Eighteen litres of disinfectant ride in this part, above an open basin where mist rises; it must be airtight, lift off by hand and let the mist through its middle. Heights are from the floor, positions from the mist tube's axis. It rests on a foam gasket 8 mm wide, centred on a 340 x 350 mm rectangle, pressed to 553.5 mm. Inside that is a tray, 318 x 328 mm at its floor, which lies at 526 mm; its walls lean out 2 degrees. Six mist discs lie within 65 mm of the axis. A valve with a 20 mm boss enters below at (110, -85), and a 12 mm air pipe at (-120, -45). On top come the tube's collar, with a 74 mm spigot, an 80 mm filler cap and a 4 mm cover 291 mm wide, with a 20 mm lip down its rear edge to lift it by. Posts stand 195 mm behind the axis, and a head hangs at 950 mm, under which the tank must rise 110 mm. Yearly need: 200.

An airtight hollow body with a passage through it would take several injection tools and a welded seam. For 200 a year I rotomould it in polypropylene, 4 mm thick, closed all round, and machine the openings afterwards.

It is 360 x 370 mm and reaches 780 mm. Raised by 110 mm, it still passes 60 mm under the head. Below, a 220 mm wide cone covers all the discs and narrows to a 70 mm chimney. The mould parts at the chimney's waist, so the bore drafts 2 degrees both ways.

A step of 314 x 324 mm drops into the tray with about 2.7 mm of play on each side. The shoulder round it has 0.8 mm of extra stock and is skimmed flat, as a moulded face would leak at the gasket.

The top is sunken for the cover, with a well round the filler that catches spills. A slot in the front wall, 134 x 20 mm, takes a level window.

Full, the tank weighs over 20 kg, and smooth sides would give the hands no hold. So each side wall has a hand pocket 30 mm deep, 120 mm wide and 40 mm high at its floor, with its middle at 725 mm. Its mouth is rounded to 5 mm, as the fingers carry the load there. The pockets would lock the tank in the mould, so a loose piece forms each.

The model, in CadQuery:

```python
"""Tank."""

import math
import cadquery as cq

ATOM_W = 360
ATOM_L = 370
ATOM_TOP = 780
SIDE_R, EDGE_R, WALL, DRAFT = 30, 14, 4, 2
RIM_Z, SEAM_R = 552, 2
GASKET_T = 4
GASKET_SINK = 1.2
GASKET_SQUEEZE = 1.3
SHOULDER_Z = RIM_Z - GASKET_SINK + GASKET_T - GASKET_SQUEEZE
SKIM = 0.8  # stock on the tank's shoulder: the gasket lies between two milled faces
TRAY = (318, 328, 22)
SPIGOT_PLAY = 2
SPIGOT_Z = 541
CONE_D, CONE_TOP, CHIMNEY_D, WAIST_Z = 220, 660, 70, 690  # the mould parts at the chimney's waist
RECESS_W, RECESS_FRONT, RECESS_R, COVER_SHEET = 296, -132, 25, 4
RECESS_Z = ATOM_TOP - COVER_SHEET
GRIP_Z = 738
GRIP_DEEP = 16
HAND_POCKET, HAND_DEEP, HAND_Z, HAND_EDGE = (40, 120, 12), 30, 725, 5  # in each side wall, to lift the tank by: height, width and corner radius at the floor
FILLER_D, FILLER_AT = 80, (92, -57)  # above the valve, whose strainer is reached through it
FILL_WELL, FILL_Y, FILL_Z = (280, 244, 25), 15, RECESS_Z - 5  # under the cover: what is spilt in filling runs into the tank
SIGHT_W, SIGHT_H, SIGHT_Z = 20, 134, 654  # the level window is smoked, and the liquid shows through it
BREATHER_AT = (-120, -45)
BREATHER_D = 12
VALVE_AT = (110, -85)
VALVE_BOSS = (20, 9)


def rounded(width, length, radius):
    return cq.Sketch().rect(width, length).vertices().fillet(radius)


def envelope(wall, bottom):
    return (
        cq.Workplane("XY", origin=(0, 0, bottom))
        .box(ATOM_W - 2 * wall, ATOM_L - 2 * wall, ATOM_TOP - wall - bottom, centered=(True, True, False))
        .edges("|X and >Z").fillet(SIDE_R - wall)
        .faces("<X or >X").edges("not <Z").fillet(EDGE_R - wall)
        .faces("<Z").edges().fillet(1 if wall else SEAM_R)
    )


def hollow(size, y, floor, radius, wall, top=ATOM_TOP + 20):
    """A drafted pocket with a rounded floor; size is its width, length and corner radius at the floor."""
    return (
        cq.Workplane("XY", origin=(0, y, floor - wall))
        .placeSketch(rounded(size[0] + 2 * wall, size[1] + 2 * wall, size[2] + wall))
        .extrude(top - floor + wall, taper=-DRAFT)
        .faces("<Z").edges().fillet(radius + wall)
    )


def chimney(z):
    """Its bore, drafted both ways from the waist."""
    return CHIMNEY_D + 2 * abs(z - WAIST_Z) * math.tan(math.radians(DRAFT))


def mist_way(wall, low):
    lean = math.atan2((CONE_D - chimney(CONE_TOP)) / 2, CONE_TOP - SPIGOT_Z)
    mouth = CONE_D + 2 * wall * (1 / math.cos(lean) - math.tan(lean))
    bore = chimney(CONE_TOP) + 2 * wall
    knee = low + (mouth - bore) / 2 / math.tan(lean)
    section = (
        cq.Sketch()
        .polygon([
            (0, low),
            (mouth / 2, low),
            (bore / 2, knee),
            (chimney(WAIST_Z) / 2 + wall, WAIST_Z),
            (chimney(ATOM_TOP) / 2 + wall, ATOM_TOP),
            (0, ATOM_TOP),
            (0, low),
        ])
        .vertices(cq.selectors.NearestToPointSelector((bore / 2, knee, 0)))
        .fillet(30 - wall)
    )
    return cq.Workplane("XZ").placeSketch(section).revolve(360, (0, 0, 0), (0, 1, 0))


def tank_form(wall):
    low, shoulder, rear = SPIGOT_Z + wall, SHOULDER_Z - SKIM + wall, ATOM_L / 2

    # the step that locates the tank in the housing
    step = (
        cq.Workplane("XY", origin=(0, 0, low))
        .placeSketch(rounded(*[v - 2 * (SPIGOT_PLAY + wall) for v in TRAY[:2]], TRAY[2] - SPIGOT_PLAY - wall))
        .extrude(shoulder - low)
    )
    step_root = cq.selectors.BoxSelector(
        (-TRAY[0] / 2, -TRAY[1] / 2, shoulder - 0.1),
        (TRAY[0] / 2, TRAY[1] / 2, shoulder + 0.1),
        boundingbox=True,
    )
    form = envelope(wall, shoulder).union(step).edges(step_root).fillet(2 + wall)

    form = form.cut(mist_way(wall, low))  # mist cone and chimney
    form = form.faces("<Z").edges().fillet(6 - wall)

    form = form.cut(hollow((RECESS_W, ATOM_L, RECESS_R), RECESS_FRONT + rear, RECESS_Z, 2, wall))  # for the cover
    form = form.cut(hollow(FILL_WELL, FILL_Y, FILL_Z, 2, wall))
    form = form.cut(hollow((RECESS_W - 16, 100, 8), rear - GRIP_DEEP + 50, GRIP_Z, 4, wall))  # finger room under its lip

    # hand pockets, each formed by a loose piece in the mould
    pocket = hollow(HAND_POCKET, 0, ATOM_W / 2 - HAND_DEEP, 4, wall, ATOM_W / 2 + 5)
    for turn in (-90, 90):
        form = form.cut(pocket.rotate((0, 0, 0), (0, 1, 0), turn).translate((0, 0, HAND_Z)))
    pocket_mouths = cq.selectors.BoxSelector(
        (-ATOM_W, -HAND_POCKET[1] / 2 - 15, HAND_Z - HAND_POCKET[0] / 2 - 12),
        (ATOM_W, HAND_POCKET[1] / 2 + 15, HAND_Z + HAND_POCKET[0] / 2 + 12),
    )
    return form.faces("<X or >X").edges(pocket_mouths).fillet(HAND_EDGE - wall)


def bore(at, z, diameter):
    return cq.Workplane("XY", origin=(*at, z)).circle(diameter / 2).extrude(2 * WALL, both=True)


tank = tank_form(0).cut(tank_form(WALL))

milled = (
    cq.Workplane("XY", origin=(0, 0, SHOULDER_Z))
    .rect(ATOM_W + 2, ATOM_L + 2)
    .extrude(-2 * SKIM)
    .cut(
        cq.Workplane("XY", origin=(0, 0, SHOULDER_Z - 5))
        .placeSketch(rounded(TRAY[0] + 2, TRAY[1] + 2, TRAY[2] + 1))
        .extrude(10)
    )
)
sight = (
    cq.Workplane("XZ", origin=(0, -ATOM_L / 2, SIGHT_Z))
    .slot2D(SIGHT_H, SIGHT_W, 90)
    .extrude(-2 * WALL)
)

result = (
    tank.cut(milled)
    .cut(bore(FILLER_AT, FILL_Z, FILLER_D))
    .cut(sight)
    .cut(bore(VALVE_AT, SPIGOT_Z, VALVE_BOSS[0] + 0.2))
    .cut(bore(BREATHER_AT, SPIGOT_Z, BREATHER_D + 0.1))
)
```
